This part carries the disposable tip of a 120 µL pipette and is also the piston's cylinder. Heights count from its lower end: standard tips need 4.75 mm across there, widening 0.07 mm per mm for 10 mm, and push up with 30 N or, stuck, drag down with 53 N; a 2.5 x 6 mm filter enters 4 mm; a 3.5 mm piston sinks to 52.3 mm; its 1.5 mm O-ring needs a 6.1 mm bore from 82.5 to 84.6 mm, and a retainer with a 6.04 mm nose and a 6.4 mm bead at 85.5 to 85.8 mm closes it from the top face at 90 mm. A ring with an 8.5 mm hole pulls the head up from 88.5 mm, an ejector sleeve leaves 5.9 mm at 13.5 mm and 8.2 mm at 76 mm, and 20,000 a year must bear vapour and autoclaving at 121 °C.

Tip taper, cylinder and seal seat in one piece leave no joint that could leak between piston and tip. PVDF stands the vapour and the autoclave. I mould it along its axis, so no parting line crosses the sealing taper.

Outside, the body grows from 5.45 mm above the taper to 8.3 mm under the head, which just fits the sleeve. The gap at the sleeve's mouth is 0.16 mm, so a sideways push makes this slender part lean on it. Even on the 13 mm² at the end, the 53 N of a stuck tip would give only 4 MPa.

The head is a flange, 9.5 mm across and 1.5 mm thick, for the ring to grip. A shallow groove in its bore takes the retainer's bead.

Inside, the cylinder is 3.7 mm at its narrowest and ends at 51 mm, just past the piston. Below it the channel is narrow, to keep the air cushion small. Two core pins meet at 26 mm, where the bore steps from 1.7 to 2.4 mm, so a slight offset does not block it. The filter is pressed into 2.4 mm against a small step.

CAD program (OpenSCAD, mm):

```openscad
// Tip cone.

$fn = 96;

NOSE_Z = -14.5;
FLANGE_D = 9.5;
RETAINER_T = 1;
RETAINER_NOSE = 5.4;
BEAD = 0.15;
BEAD_DOWN = 4.2;
CONE_FLANGE = 1.5;
CONE_NECK = 8.3;
SEAL_BORE = 6.1;
SEAL_ROOM = 2.1;

// tip cone 200
CONE_Z = -105.5;
CONE_END = 4.75;
CONE_TAPER = 0.07;
TAPER_L = 10;
CONE_L = NOSE_Z - RETAINER_T - CONE_Z;
CHANNEL_MEET = 26;
CYLINDER_END = 51;
FILTER_D = 2.5;
FILTER_SEAT = 4;

// A round body about Z from its outline as (radius, height).
module turned(points) {
    rotate_extrude()
        polygon(points);
}

end = CONE_END / 2;
seat = CONE_L - RETAINER_NOSE - SEAL_ROOM;
flange = CONE_L - CONE_FLANGE;
bore = SEAL_BORE / 2;
groove = SEAL_BORE / 2 + BEAD + 0.03;
catch = CONE_L - BEAD_DOWN;

turned([
    [FILTER_D / 2, 0],
    [end - 0.1, 0],
    [end + CONE_TAPER * 0.1, 0.2],
    [end + CONE_TAPER * TAPER_L / 2, TAPER_L],
    [CONE_NECK / 2, flange],
    [FLANGE_D / 2, flange],
    [FLANGE_D / 2, CONE_L],
    [bore + 0.25, CONE_L],
    [bore, CONE_L - 0.7],
    [bore, catch + 0.2],
    [groove, catch + 0.02],
    [groove, catch - 0.4],
    [bore, catch - 1],
    [bore, seat],
    [2.15, seat],
    [1.85, CYLINDER_END],
    [1.5, CYLINDER_END - 0.5],
    [1.2, CHANNEL_MEET],
    [0.85, CHANNEL_MEET],
    [FILTER_D / 2 - 0.15, FILTER_SEAT],
    [FILTER_D / 2 - 0.05, FILTER_SEAT],
    [FILTER_D / 2 - 0.05, 1.5]
]);
```
